Between a robot's shoulder and its upper arm tube the section has to change from 162 to 120 mm across. With depths from the shoulder's seam: the shoulder's spigot is 145.9 mm in diameter and 17 long, with twelve M5 threads at 10.5, at 15° and every 30° on. A 5 mm dowel stands 5 mm out of its end at 0° on radius 68.5. A 1.5 mm O-ring lies in the spigot's corner, and a rubber band covers the screws on 156 mm diameter from 3.5 to 17.5. The tube, 120 × 3, begins at 130 and is bonded on over 32 mm; a 4 mm pin at 180°, 16 mm from its end, sets its angle. A cable passes up the middle. The joint bends and twists with 430 N m at peak. 300 are made a year.

Hollow and flared, with an undercut behind the cup's floor, this shape would waste most of a billet. It is sand cast in A356 round a core and turned all over outside and in the cup, so that both seats run true.

At the wide end a cup 17.5 mm deep takes the spigot. Its twelve countersunk holes lie 0.15 mm deeper than the threads and draw the seam shut, and a 2.1 mm chamfer holds the O-ring. Two equal arcs then lead from 162 down to 120 mm with no step for stress to gather at. The wall stays over 4 mm.

The narrow end enters the tube on two 4 mm lands with 0.15 mm play, which centre it. Between them the glue line is 0.35 mm thick and 23 mm long. In bending it sees 430,000 / (π × 56.65² × 23) = 1.9 MPa, low for a structural adhesive. The tube's end butts on a shoulder, so the glue does not set the arm's length.

The model, in FreeCAD:

```python
"""Upper arm root."""

import math

import FreeCAD as App
import Part
from FreeCAD import Vector

EDGE = 0.3  # broken edge
BOND, GLUE_BED, LAP_LAND = 0.15, 0.35, 4  # play of the two lands that centre an arm tube, the glue line between them, and their width
CLEARANCE = {2: 2.4, 2.5: 2.9, 3: 3.4, 4: 4.5, 5: 5.5, 6: 6.6, 8: 9, 10: 11, 16: 17.5}
SUNK_HEAD = 2.24  # ISO 10642, times the thread
SUNK_DEPTH = 0.25  # countersunk heads below the cup's round face
DRILL_POINT = 140
DRAW = 0.15  # a cup's countersinks lie so far behind the spigot's threads, and the heads draw the seam shut


class Coupling:
    """A spigot in a cup, clocked by a dowel, sealed by an O-ring and held by radial screws under a rubber band."""

    def __init__(self, r, cup_r, spigot_r, bore_r, rim, depth, screw, screws, dowel):
        self.r = r  # outside of the seam
        self.cup_r = cup_r  # under the band
        self.spigot_r = spigot_r
        self.bore_r = bore_r
        self.rim = rim  # width of the ring at the seam
        self.depth = depth  # length of the spigot
        self.screw = screw
        self.screws = screws
        self.dowel = dowel

    @property
    def floor(self):
        return self.depth + 0.5

    @property
    def screw_z(self):
        return (self.rim + self.floor) / 2

    @property
    def dowel_r(self):
        return (self.spigot_r + self.bore_r) / 2


LARGE = Coupling(r=81, cup_r=78, spigot_r=73, bore_r=64, rim=3.5, depth=17, screw=5, screws=12, dowel=5)
DOWEL_LENGTH = 12
DOWEL_SEAT = 7  # in the spigot
DOWEL_GRIP, DOWEL_PLAY = 0.02, 0.1  # in the spigot, in the cup
SEAM_CHAMFER = 2.1
UPPER_TUBE_R = 60
TUBE_WALL = 3
ROOT_LENGTH, ROOT_FLARE, ROOT_WALL = 130, 20, 4.5
TUBE_LAP = 32
TUBE_PIN = (4, 6)  # flush, on the far side: it clocks a tube's end


def chamfered(profile):
    """The corners of a half section, with each (r, z, chamfer) replaced by the two ends of its chamfer."""
    points = []
    for before, corner, after in zip(profile[-1:] + profile[:-1], profile, profile[1:] + profile[:1]):
        if len(corner) != 3:
            points.append(corner)
            continue
        for other in (before, after):
            share = corner[2] / math.dist(corner[:2], other[:2])
            points.append(tuple(c + (o - c) * share for c, o in zip(corner[:2], other[:2])))
    return points


def half_section(profile):
    """Face for a revolve about z; a corner (r, z, via_r, via_z) is reached by an arc."""
    points = chamfered(profile)
    edges = []
    for start, end in zip(points, points[1:] + points[:1]):
        a, b = Vector(start[0], 0, start[1]), Vector(end[0], 0, end[1])
        if len(end) == 4:
            edges.append(Part.Arc(a, Vector(end[2], 0, end[3]), b).toShape())
        else:
            edges.append(Part.LineSegment(a, b).toShape())
    return Part.Face(Part.Wire(edges))


def revolved(profile):
    return half_section(profile).revolve(Vector(0, 0, 0), Vector(0, 0, 1), 360)


def ogee(start, end):
    """Two equal arcs that lead from one cylinder to a narrower one further along z."""
    step, length = start[0] - end[0], end[1] - start[1]
    radius = (step**2 + length**2) / (4 * step)
    half = math.asin(length / 2 / radius) / 2
    dr, dz = radius * (1 - math.cos(half)), radius * math.sin(half)
    return [
        (start[0] - step / 2, start[1] + length / 2, start[0] - dr, start[1] + dz),
        (end[0], end[1], end[0] + dr, end[1] - dz),
    ]


def point_length(d):
    return d / 2 / math.tan(math.radians(DRILL_POINT / 2))


def dowel_hole(d, depth, lead_in=EDGE):
    """A blind reamed hole, down from z = 0, with room under the dowel."""
    return revolved([(0, 0), (d / 2 + lead_in, 0), (d / 2, -lead_in), (d / 2, -depth - 1), (0, -depth - 1 - point_length(d))])


def radial_places(c, r, shift=0):
    """A coupling's screw places, with z pointing outward."""
    outward = App.Placement(Vector(r, 0, c.screw_z + shift), App.Rotation(Vector(0, 1, 0), 90))
    return [
        App.Placement(Vector(0, 0, 0), App.Rotation(Vector(0, 0, 1), (k + 0.5) * 360 / c.screws)) * outward
        for k in range(c.screws)
    ]


def countersink_d(c):
    return SUNK_HEAD * c.screw + 2 * SUNK_DEPTH


def cup_screw_holes(c):
    """The countersunk holes in the female half of a coupling."""
    hole, mouth = CLEARANCE[c.screw] / 2, countersink_d(c) / 2
    bottom = c.spigot_r - c.cup_r - 1
    one = revolved([(0, 0.2), (mouth + 0.2, 0.2), (hole, hole - mouth), (hole, bottom), (0, bottom)])
    return [one.transformed(place.toMatrix()) for place in radial_places(c, c.cup_r, DRAW)]


def cup_outside(c):
    """A tube end's rim and the groove for its band."""
    return [(c.spigot_r, 0, SEAM_CHAMFER), (c.r, 0, EDGE), (c.r, c.rim), (c.cup_r, c.rim), (c.cup_r, c.floor), (c.r, c.floor)]


def lap(tube_r, length):
    """The end that is bonded into a tube: two lands, and the glue's bed between them."""
    bore_r, end = tube_r - TUBE_WALL, length + TUBE_LAP
    land, bed = bore_r - BOND, bore_r - GLUE_BED
    return [(land, length), (land, length + LAP_LAND), (bed, length + LAP_LAND), (bed, end - LAP_LAND - 1), (land, end - LAP_LAND - 1), (land, end, 1)]


def root_inside():  # cored
    c, r = LARGE, UPPER_TUBE_R - TUBE_WALL - ROOT_WALL
    return [(r, ROOT_LENGTH + TUBE_LAP), (r, ROOT_LENGTH - 8), (UPPER_TUBE_R - 3, ROOT_LENGTH - 26), (c.r - 8, 48), (c.r - 8, 38), (c.bore_r - 1, 28), (c.bore_r - 1, c.floor)]


def root_profile():
    c = LARGE
    return [*cup_outside(c), (c.r, ROOT_FLARE), *ogee((c.r, ROOT_FLARE), (UPPER_TUBE_R, ROOT_LENGTH)), *lap(UPPER_TUBE_R, ROOT_LENGTH), *root_inside(), (c.spigot_r, c.floor)]


def make_upper_arm_root():
    c = LARGE
    root = revolved(root_profile())
    pin_hole = Part.makeCylinder(
        (TUBE_PIN[0] - DOWEL_GRIP) / 2,
        2 * TUBE_PIN[1],
        Vector(-UPPER_TUBE_R, 0, ROOT_LENGTH + TUBE_LAP / 2),
        Vector(1, 0, 0),
    )
    dowel_place = App.Placement(Vector(c.dowel_r, 0, c.floor), App.Rotation(Vector(1, 0, 0), 180))
    dowel = dowel_hole(c.dowel + DOWEL_PLAY, DOWEL_LENGTH - DOWEL_SEAT).transformed(dowel_place.toMatrix())
    for hole in [pin_hole, *cup_screw_holes(c), dowel]:
        root = root.cut(hole)
    return root


result = make_upper_arm_root()
Part.show(result)
```
